This gear takes the elbow motor's torque to a wheel of 84 teeth, module 1.25, whose axis is 67.5 mm away. Measured from the motor's flange face, the shaft's collar ends at 8 mm, the wheel's teeth lie between 17 and 29 mm, and the shaft ends at 24 mm. The shaft is 11 mm in diameter with a 4 mm key and an M4 thread in its end, used with a 16 mm washer 1.2 mm thick. The housing leaves a 36 mm bore round the gear, up to 32 mm from the flange. Peak torque is 4.2 N m and speed reaches 3,630 rpm, in grease, reversing constantly. Play must stay small because it shows at the welding wire. Build 1,500 a year.

The centre distance fixes 24 teeth: 1.25 × (24 + 84) / 2 = 67.5 mm. The tooth force is 4.2 / 0.015 = 280 N, and bending at the root about 280 / (12 × 1.25 × 0.34) = 55 MPa. Strength is easy; wear and accuracy decide. So I hob 16MnCr5, case harden it, then grind bore and flanks. The teeth are thinned by 0.06 mm, half of the mesh's 0.125 mm backlash.

The teeth are 14 mm wide, 1 mm past the wheel on each side, so small axial errors don't narrow the contact. Their 32.5 mm tip circle clears the housing by 1.75 mm.

A plain 22 mm hub, 8 mm long, brings the teeth out from the collar and leaves 3.4 mm of steel outside the keyway's corners. At the far end a 17 mm counterbore, 5.5 mm deep, sinks washer and screw head below the face. Its floor is 0.5 mm beyond the shaft's end, so the screw clamps the gear.

The part in build123d (millimetres):

```python
"""Small pinion. Z = 0 is the hub's end on the shaft's collar, 8 mm out from the motor's flange face; Z runs toward the shaft's end."""

import math
from collections import namedtuple
from build123d import *

PX = (1, 0, 0)
NX = (-1, 0, 0)
PY = (0, 1, 0)
PZ = (0, 0, 1)
NZ = (0, 0, -1)
Gear = namedtuple("Gear", "module teeth start end")
Round = namedtuple("Round", "outside inside", defaults=((),))
Motor = namedtuple("Motor", "side length flange pilot pilot_h pcd screw shaft collar collar_l shaft_l key end_thread encoder encoder_l")


def cos(degrees):
    return math.cos(math.radians(degrees))


def stepped(start, *steps):
    """(diameter, z) corners of a turned outline, from steps of (diameter, z at the step's end)."""
    return tuple(corner for (d, end), begin in zip(steps, (start, *(z for _, z in steps))) for corner in ((d, begin), (d, end)))


def tips(gear):
    return gear.module * (gear.teeth + 2)


LEAD_IN = 0.5
BACKLASH = 0.05  # modules off the teeth of pinion and wheel alike: 0.125 in the mesh, which takes up 0.17 of error in the centres
J3_MOTOR = Motor(80, 105, 8, 70, 3, 90, 6, 11, 15, 8, 24, 4, 4, 60, 19)
SMALL_PINION = Gear(1.25, 24, 8, 22)
SMALL_PINION_BLANK = Round(stepped(0, (22, SMALL_PINION.start), (tips(SMALL_PINION), SMALL_PINION.end)), stepped(0, (J3_MOTOR.shaft, 16.5), (17, SMALL_PINION.end)))


def seat(at, out, x=None):
    """A place on a face: its Z points out of the face."""
    return Plane(origin=at, x_dir=x or (PY if out[0] else PX), z_dir=out).location


def wrapped(circles):
    """The outline that runs anticlockwise round circles (x, y, r), on their tangents; a negative radius is a hollow."""
    lines = []
    for (x0, y0, r0), (x1, y1, r1) in zip(circles, [*circles[1:], circles[0]]):
        a = math.atan2(y1 - y0, x1 - x0) - math.acos((r0 - r1) / math.hypot(x1 - x0, y1 - y0))
        n = Vector(math.cos(a), math.sin(a))
        lines.append((Vector(x0, y0) + n * r0, Vector(x1, y1) + n * r1))
    edges = []
    for (a, b), (c, _) in zip(lines, [*lines[1:], lines[0]]):
        edges.append(Edge.make_line(a, b))
        if (c - b).length > 1e-6:
            edges.append(Edge.make_tangent_arc(b, (b - a).normalized(), c))
    face = Face(Wire(edges))
    return face if face.normal_at().Z > 0 else -face


def rounded(corners, inset=0):
    """A polygon of anticlockwise corners (x, y, radius), or the outline that lies inset inside it."""
    points, circles = [Vector(x, y) for x, y, _ in corners], []
    for k, (_, _, r) in enumerate(corners):
        a, b = (points[k - 1] - points[k]).normalized(), (points[(k + 1) % len(points)] - points[k]).normalized()
        centre = points[k] + (a + b) * (r / abs(a.cross(b).Z))
        circles.append((centre.X, centre.Y, math.copysign(r, b.cross(a).Z) - inset))
    return wrapped(circles)


def oblong(x0, x1, y0, y1, r=0):
    return rounded([(x0, y0, r), (x1, y0, r), (x1, y1, r), (x0, y1, r)])


def prism(outline, axis, start, end, taper=0, edge=0):
    """An outline drawn across an axis (y, z for X; x, z for Y; x, y for Z), extruded from start to end with draft, its far edge rounded."""
    out = tuple(abs(a) * math.copysign(1, end - start) for a in axis)
    with BuildPart() as solid:
        extrude(outline.rotate(Axis.X, 180) if out in (NX, PY, NZ) else outline, abs(end - start), dir=PZ)
        if taper:
            draft([f for f in solid.faces() if abs(f.normal_at().Z) < 0.5], Plane.XY, taper)
        if edge:
            fillet(solid.faces().sort_by(Axis.Z)[-1].edges(), edge)
    return seat(tuple(abs(a) * start for a in axis), out) * solid.part


def broken(line, side, size=LEAD_IN):
    """A turned outline with a chamfer on each proud corner; side is 1 outside and -1 inside."""
    line = [(line[0][0] - side * 9, line[0][1]), *line, (line[-1][0] - side * 9, line[-1][1])]
    out = []
    for (d0, z0), (d, z), (d1, z1) in zip(line, line[1:], line[2:]):
        if z0 == z and side * (d - d0) > 3 * size and d1 == d:
            out += [(d - side * 2 * size, z), (d, z + size)]
        elif z1 == z and side * (d - d1) > 3 * size and d0 == d:
            out += [(d, z - size), (d - side * 2 * size, z)]
        else:
            out.append((d, z))
    return out


def turn(shape, chamfer_size=LEAD_IN):
    """Revolves a turned blank into the part that is being built."""
    outside = broken(shape.outside, 1, chamfer_size)
    inside = broken(shape.inside, -1, chamfer_size) if shape.inside else [(0, outside[0][1]), (0, outside[-1][1])]
    with BuildSketch(Plane.XZ) as half:
        Polygon(*[(d / 2, z) for d, z in outside + inside[::-1]], align=None)
    revolve(half.sketch, Axis.Z)


def cut_teeth(gear):
    """Involute teeth of 20 degrees, one of them on +X."""
    pitch_r = gear.module * gear.teeth / 2
    base_r, root_r, tip_r = pitch_r * cos(20), pitch_r - 1.25 * gear.module, pitch_r + 1.1 * gear.module
    involute = lambda r: math.sqrt(max((r / base_r) ** 2 - 1, 0)) - math.acos(min(base_r / r, 1))
    half = lambda r: (math.pi / 2 - BACKLASH) * gear.module / (2 * pitch_r) + involute(pitch_r) - involute(r)
    edges, step = [], 2 * math.pi / gear.teeth
    for k in range(gear.teeth):
        point = lambda r, side, n=k: Vector(r * math.cos(n * step + side * half(r)), r * math.sin(n * step + side * half(r)))
        edges += [Edge.make_three_point_arc(point(root_r, -1), point(pitch_r, -1), point(tip_r, -1)), Edge.make_line(point(tip_r, -1), point(tip_r, 1)),
                  Edge.make_three_point_arc(point(tip_r, 1), point(pitch_r, 1), point(root_r, 1)), Edge.make_line(point(root_r, 1), point(root_r, -1, k + 1))]
    gaps = Face(Wire.make_circle(tip_r + 2), [Wire(edges)])
    extrude(Pos(0, 0, gear.start) * gaps, gear.end - gear.start, dir=PZ, mode=Mode.SUBTRACT)


def keyway_top(motor):
    """DIN 6885: from the axis to the bottom of the hub's keyway."""
    return motor.shaft / 2 + {3: 1.4, 4: 1.8, 6: 2.8}[motor.key]


def cut_keyway(motor, z0, z1):
    add(prism(oblong(0, keyway_top(motor), -motor.key / 2, motor.key / 2), PZ, z0, z1), mode=Mode.SUBTRACT)


with BuildPart() as pinion:
    turn(SMALL_PINION_BLANK)
    cut_keyway(J3_MOTOR, 0, SMALL_PINION.end)
    cut_teeth(SMALL_PINION)

result = pinion.part
```
